Background: a portable therapy unit runs on one round battery cell, which lies in ribs on the housing's floor. Something must bed it there. Datum: the cell's lead end, on its axis.

- Cell: 18.6 mm diameter, 68 mm long, 47 g.
- Three ribs, 1.5 mm thick, stand at 10.5, 37.5 and 54.5 mm from the datum. Their seats have a radius of 10.3 mm and reach up to 2.4 mm below the cell's axis.
- The floor is 10.4 mm below the axis.
- The cell's sleeve must not rub on the ribs, and the cell must not slide or rattle when the unit is carried.
- The bedding goes in first, then the cell from above.
- 30,000 units a year.

The seats leave 1 mm round the cell, and the floor 1.1 mm, so the bedding is 1 mm adhesive foam. It sticks to ribs and cell alike, which stops 47 g from sliding without a further fastener.

One piece serves all three ribs. It is 56 mm long and starts 4 mm from the lead end, so it runs past the outer ribs by almost 5 mm or more, and their edges never meet the cell's sleeve.

Across, it is about 27 mm wide and wraps some 78° up each side. The seats end at about 76°, so the foam lines them to their tips and still leaves the top open for the cell to drop in.

It is a rectangle die-cut from sheet, and takes its curve when pressed into the ribs.

The model, in CadQuery:

```python
"""Cell tape, as it lies in the ribs. The origin is on the cell's axis, 32 mm from the lead end; Y runs along the axis, away from that end, and Z points up."""

import math
import cadquery as cq

CELL_D = 18.6
TAPE = 1
WIDTH = 56
HALF_PANEL = 0.1  # half the flat strip under the cell
ANGLE = 75  # wrap on each side of the flat strip
TAB = 0.5  # straight end beyond each wrap

r = CELL_D / 2
turn = math.radians(ANGLE)


def on_wrap(radius, angle):
    """A point of the wrap in the XZ plane, at an angle from the bottom of the cell."""
    return HALF_PANEL + radius * math.sin(angle), -radius * math.cos(angle)


# One half of the tape's section, along the cell, then mirrored
result = (
    cq.Workplane("XZ")
    .moveTo(0, -r - TAPE)
    .lineTo(HALF_PANEL, -r - TAPE)
    .threePointArc(on_wrap(r + TAPE, turn / 2), on_wrap(r + TAPE, turn))
    .line(TAB * math.cos(turn), TAB * math.sin(turn))
    .line(-TAPE * math.sin(turn), TAPE * math.cos(turn))
    .lineTo(*on_wrap(r, turn))
    .threePointArc(on_wrap(r, turn / 2), (HALF_PANEL, -r))
    .lineTo(0, -r)
    .close()
    .extrude(WIDTH / 2, both=True)
    .mirror("YZ", union=True)
)
```
